Design the shelf for two motor drives on top of a controller rack. It falls 30 degrees to the rear.

It spans the rack's two polypropylene sides, 263 mm apart, which can carry it over 250 mm from front to back. Measure from the rack's middle and from the front end of that length. The drives are 112 mm wide, 150 mm long and 0.95 kg each. Their middles lie 72 mm left and 52 mm right, 77 mm back. Each has two M4 threads in its underside, on its centreline, 55 mm ahead of and behind its middle.

Fuse, motor cable and mains cord are at a drive's front end, the control cable at its rear. Technicians work from the front.

Below, a controller's flat cover slides in parallel to the shelf, 9 mm under the level on which the drives stand. Dry air; 150 a year.

The shelf has 9 mm of height for itself and whatever hangs below it. A flat polypropylene plate of 6 mm leaves 3 mm over the controller's cover. Button-head M4 screws, 2.2 mm high, fit in that and hold the drives from beneath through four 4.5 mm holes. They are fitted before the controller slides in.

The plate is routed to 263 × 240 mm and hot-gas welded between the rack's sides, so it needs no brackets in the narrow gap.

Both drives weigh 19 N, of which 16 N press square on the sloping plate. Even if all of it acted at mid-span, the stress would be 16 × 263 / 4 / (240 × 6² / 6) = 0.7 MPa.

The drives start 2 mm behind the front edge, so their fuses can be reached from the front, and motor cable and mains cord leave freely over the edge. Behind them 88 mm of plate remain under the control cables.

CAD program (build123d, mm):

```python
"""Drive shelf."""

from build123d import *

UP = (Align.CENTER, Align.CENTER, Align.MIN)
CLEAR = {3: 3.4, 4: 4.5, 5: 5.5, 6: 6.6, 8: 9, 10: 11}  # clearance holes
PP_THIN = 6
RACK_T = 10
FASCIA = (283, 100, 2)
RACK_IN = FASCIA[0] / 2 - RACK_T
BEARER_DEEP = 240
DRIVE, DRIVE_X, DRIVE_SCREWS = (112, 150, 50), (-72, 52), [(0, -55), (0, 55)]


def rect(x0, x1, y0, y1, r=0):
    return [(x0, y0, r), (x1, y0, r), (x1, y1, r), (x0, y1, r)]


def outline(corners):
    """A sketch through corners (x, y) or (x, y, radius)."""
    if sum(a[0] * b[1] - b[0] * a[1] for a, b in zip(corners, [*corners[1:], corners[0]])) < 0:
        corners = corners[::-1]
    with BuildSketch() as sketch:
        Polygon(*[c[:2] for c in corners], align=None)
        for x, y, r in [c for c in corners if len(c) > 2 and c[2]]:
            fillet(sketch.vertices().sort_by_distance((x, y, 0))[0], r)
    return sketch.sketch


def level(points, z):
    return [(x, y, z) for x, y in points]


def drill(places, d, depth, along=(0, 0, -1), mode=Mode.SUBTRACT):
    with Locations(*[Plane(p, z_dir=along).location for p in places]):
        Cylinder(d / 2, depth, align=UP, mode=mode)


def pad(corners, z0, z1, mode=Mode.ADD):
    extrude(Plane.XY.offset(z0) * outline(corners), amount=z1 - z0, mode=mode)


def plate(corners, t, *holes, windows=()):
    """A flat piece from z = 0 to t; holes are (diameter, places)."""
    with BuildPart() as piece:
        pad(corners, 0, t)
        if windows:
            extrude(Sketch([outline(window).face() for window in windows]), amount=t, mode=Mode.SUBTRACT)
        for d, places in holes:
            drill(level(places, t), d, t)
    return piece.part


DRIVE_SPOTS = [(x, DRIVE[1] / 2 + 2) for x in DRIVE_X]

result = plate(rect(-RACK_IN, RACK_IN, 0, BEARER_DEEP), PP_THIN, (CLEAR[4], [(x + u, y + v) for x, y in DRIVE_SPOTS for u, v in DRIVE_SCREWS]))
```
